A toothed belt, 15 mm wide, is gripped against a grooved jaw on a moving carriage. Design the piece that presses on the belt's smooth back.

Datum: the middle of the belt's width, on its back, at the jaw's middle. The jaw is 24.5 mm long along the belt, with eight grooves. It has two M3 threads, 10 mm above and 10 mm below the datum, for button-head screws.

There is 15 mm of room above and below the datum, and 4.5 mm behind the belt, screw heads included.

The belt pulls up to 125 N. Assume that its teeth push back on your piece with the same force as they try to climb out. Dry workshop air; 900 pieces a year.

Only a flat pressing face is needed, so this is a laser-cut plate of 304, tumbled to take off the edges and left bare.

It is 24.5 mm long, like the jaw, so it backs all eight grooves. At 28 mm high it leaves 4 mm from each screw's centre to the edge. The 3.4 mm holes begin 0.8 mm beyond the belt's edges, so the screws pass beside the belt and its cords stay whole.

The screws stand 20 mm apart with the belt between them. Taking 125 N spread over the belt's width, the bending moment is 62.5 x 6.25 = 390 N mm. At 1.9 mm thick that gives about 27 MPa. The screws' own clamping bends the plate far more, as it bears only on the belt between them. At a usual 1 N m an M3 screw draws about 1,700 N, which would give about 700 MPa and bow the plate for good, since 304 yields at about 205 MPa. So tighten each screw to 0.2 N m only, with medium thread lock. At a friction factor of 0.2 it then draws 0.2 / (0.2 x 0.003) = 330 N, and the moment is 330 x 6.25 = 2,060 N mm, or 140 MPa. The plate then stays flat within a few hundredths of a millimetre and the grip even, and the two screws press with 660 N, well over the 125 N. With a 1.65 mm screw head the stack is 3.6 mm, inside the 4.5 mm allowed.

The model, in build123d:

```python
"""Belt plate, drawn lying flat. Origin: the datum; y points up and z away from the belt."""

from build123d import *

SIDES = (-1, 1)
CLEARANCE = {3: 3.4, 4: 4.5, 5: 5.5, 6: 6.6, 8: 8.5}
BELT_Z = 21
JAW_L = 24.5
CLAMP_SCREWS = [BELT_Z + s * 10 for s in SIDES]
BELT_PLATE_T, BELT_PLATE_H = 1.9, 28


def discs(points, d, mode=Mode.ADD):
    with Locations(*points):
        Circle(d / 2, mode=mode)


with BuildPart() as plate:
    with BuildSketch():
        RectangleRounded(JAW_L, BELT_PLATE_H, 2)
        discs([(0, z - BELT_Z) for z in CLAMP_SCREWS], CLEARANCE[3], Mode.SUBTRACT)
    extrude(amount=BELT_PLATE_T)

result = plate.part
```
